- Closes the top rear of the short post that supports a serving robot's lower trays.
- Datum: floor and mid-plane; y rearward, z up, mm.
- Inside stands an aluminium upright, 40 wide, rear face at y 241, top at z 708. It can take M4 threads on its centre line.
- In front, a dark liner ends at y 227.6. Its half width there is about 125 at z 570, 114 at z 640 and 81 at z 712, closing at about z 730.
- Below, the white rear shell ends on a line that, seen from the side, runs up at y 228 to z 535, then passes y 232, z 570; y 242, z 603; and y 256, z 626. The cap must carry on the shell's surface, which is at y 255 in the middle at z 640.
- Neighbouring covers keep 0.4 apart.
- Hands lean on it; wiped daily. 2,000 a year.

The cap continues a double-curved surface, so it is moulded, in dark ABS to match the liner. Its skin rounds in toward the top and closes at about z 730, clear of the upright's 708. The wall is 3 thick for leaning hands.

Two sunk wells, 11 across, reach in to the upright's rear face at z 645 and 675. The wall at their floor bears on the metal, so M4 screws clamp it without bending the skin. Both heads sit below the surface.

Where the slanting lower seam and the front seam cut the curved skin, the edges would run out to a feather. Such an edge fills badly and chips, so they are cut back to end 0.8 thick.

Everything draws straight rearward, wells included. The tool needs no slides, and the gate lies on the upper edge.

The cap's front edge lies at y 228, 0.4 from the liner; at y 228.4 the gap would be 0.8, twice what is asked.

The cap's ends stop at z 570, but the white shell's edge leaves the liner from z 535 on. That leaves an open wedge on each side, 35 high and up to 4.4 wide, that catches cloth and crumbs. The cap can't fill it, since a tongue there would run out to a feather. So the shell's designer is asked to run that edge straight up at y 228 to z 569.6 and from there back to y 232, z 570, which leaves 0.4 under the cap's end. The shell needs this before its tool is cut; without it the wedge stays open.

CAD program (CadQuery, mm):

```python
"""Post cap."""

import math
import cadquery as cq

WALL = 3  # large shells
SEAM = 0.4  # gap between neighbouring covers
SMALL_CORNER = 0.7
LEAN = math.tan(math.radians(2))  # draft where a shell meets its parting
DRAFT = 1  # bosses, ribs and wells
FAR = 320  # beyond the cap in plan
M4_CLEAR = 4.5
REAR = [(180, 238, -1, 256, 0.66), (260, 237, -1, 259, 0.66), (400, 235, -1, 261, 0.66), (540, 230, -1, 259, 0.66), (640, 216, -1, 255, 0.66), (690, 196, -1, 251, 0.66), (712, 176, -1, 247, 0.66), (724, 160, -1, 239, 0.66), (732, 150, -1, 226, 0.66)]
POST_SEAM, POST_FACE = 228, 218
CAP_EDGE = [(POST_SEAM, 535), (232, 570), (242, 603), (256, 626), (266, 636)]  # y and z of the white shell's edge, below the cap; the first point only leads the curve in, as the shell is to stay at POST_SEAM up to the cap's ends
CAP_LAND = 0.8  # the cap's slanted edges end this thick
RAIL_D = 20
REAR_UPRIGHT_Y = POST_FACE + WALL + RAIL_D / 2
CAP_SCREWS = (645, 675)


def between(rows, t):
    """The values of rows at t (their first column), on curves that pass through them and never overshoot."""
    k = max(0, min(len(rows) - 2, sum(r[0] <= t for r in rows) - 1))
    h = rows[k + 1][0] - rows[k][0]
    u, out = (t - rows[k][0]) / h, []
    for c in range(1, len(rows[0])):
        rates = [(b[c] - a[c]) / (b[0] - a[0]) for a, b in zip(rows, rows[1:])]
        slopes = [rates[0], *(2 * p * q / (p + q) if p * q > 0 else 0 for p, q in zip(rates, rates[1:])), rates[-1]]
        out.append((1 + 2 * u) * (1 - u) ** 2 * rows[k][c] + u * (1 - u) ** 2 * h * slopes[k] + u * u * (3 - 2 * u) * rows[k + 1][c] + u * u * (u - 1) * h * slopes[k + 1])
    return out


def steep(rows, t, column):
    """How much wider than the wall a level section cuts it, where that column slopes."""
    return math.hypot(1, (between(rows, t + 3)[column] - between(rows, t - 3)[column]) / 6)


def spread(a, b, count):
    return [a + (b - a) * k / (count - 1) for k in range(count)]


def root(f, a, b):
    """Where f changes its sign between a and b."""
    for _ in range(36):
        a, b = ((a + b) / 2, b) if (f((a + b) / 2) > 0) == (f(a) > 0) else (a, (a + b) / 2)
    return a


def quadrant(a, base, crown, full):
    """Bezier points of a rounded corner, from the side (a, base) to the crown (0, crown)."""
    return [(a, base), (a - LEAN * full * abs(crown - base), base + full * (crown - base)), (full * a, crown), (0, crown)]


def on_bezier(points, t):
    weights = ((1 - t) ** 3, 3 * t * (1 - t) ** 2, 3 * t * t * (1 - t), t ** 3)
    return [sum(w * p[c] for w, p in zip(weights, points)) for c in (0, 1)]


def dee(corner, z):
    """A D-shaped section: the corner, its mirror image, and a straight back."""
    mirrored = [(-x, y) for x, y in corner[::-1]]
    return cq.Workplane("XY", origin=(0, 0, z)).bezier(corner).bezier(mirrored).close().val()


def hull(rows, wall, z0, z1, count):
    """The smooth half body through rows, or with wall the room inside it."""
    wires = []
    for z in spread(z0 - bool(wall), z1 + bool(wall), count):
        a, base, crown, full = between(rows, z)
        wires.append(dee(quadrant(a - wall * steep(rows, z, 0), base - bool(wall), crown - wall * steep(rows, z, 2), full), z))
    return cq.Workplane(obj=cq.Solid.makeLoft(wires))


def well(seat, d, depth, wall=0.0):
    """A sunk screw seat that opens along y; with wall, the boss that it makes on the inside."""
    x, y, z = seat
    r = d / 2 + wall
    cone = cq.Workplane(obj=cq.Solid.makeCone(r, r + depth * math.tan(math.radians(DRAFT)), depth, cq.Vector(x, y - wall, z), cq.Vector(0, 1, 0)))
    return cone if wall else cone.edges("<Y").fillet(SMALL_CORNER)


CAP_SEATS = [(0, REAR_UPRIGHT_Y + RAIL_D / 2 + WALL, z) for z in CAP_SCREWS]


def cap_body(wall=0.0):
    body = hull(REAR, wall, 540, 730, 24)
    for seat in CAP_SEATS:
        body = body.cut(well(seat, 11, 25, wall))
    return body


def cap_side():
    return (
        cq.Workplane("YZ", origin=(-FAR, 0, 0))
        .spline([(y - SEAM, z + SEAM) for y, z in CAP_EDGE[1:]])
        .lineTo(CAP_EDGE[-1][0], 740)
        .lineTo(POST_SEAM, 740)
        .lineTo(POST_SEAM, CAP_EDGE[1][1])
        .close()
        .extrude(2 * FAR)
    )


def cap_land():
    """Seen from behind, where the cap's lower edge would run out to a feather."""
    edge, wall = [(z + SEAM, y - SEAM) for y, z in CAP_EDGE], WALL - CAP_LAND

    def under_skin(t, z):
        a, base, crown, full = between(REAR, z)
        return on_bezier(quadrant(a - wall, base, crown - wall, full), t)

    heights = [(t, root(lambda z: under_skin(t, z)[1] - between(edge, z)[0], edge[0][0], edge[-1][0])) for t in spread(0.68, 1, 9)]
    side = [(under_skin(t, z)[0], z) for t, z in heights]
    return (
        cq.Workplane("XZ", origin=(0, POST_SEAM - SEAM, 0))
        .spline(side + [(-x, z) for x, z in side[-2::-1]])
        .close()
        .extrude(-40)
    )


body = cap_body()

# the body's outline at the seam, as a prism along y
cutter = cq.Face.makePlane(2 * FAR, 2 * FAR, (0, POST_SEAM + CAP_LAND, 635), (0, 1, 0))
section = body.val().intersect(cutter).Faces()[0]
prism = cq.Solid.extrudeLinear(section.translate(cq.Vector(0, -40, 0)), cq.Vector(0, 80, 0))

screw_holes = (
    cq.Workplane("XZ", origin=(0, CAP_SEATS[0][1] + 1, 0))
    .pushPoints([(x, z) for x, _, z in CAP_SEATS])
    .circle(M4_CLEAR / 2)
    .extrude(WALL + 2)
)

cap = (
    body.cut(cap_body(WALL))
    .intersect(cap_side())
    .intersect(cq.Workplane(obj=prism))
    .cut(screw_holes)
    .cut(cap_land())
)

result = cap
```
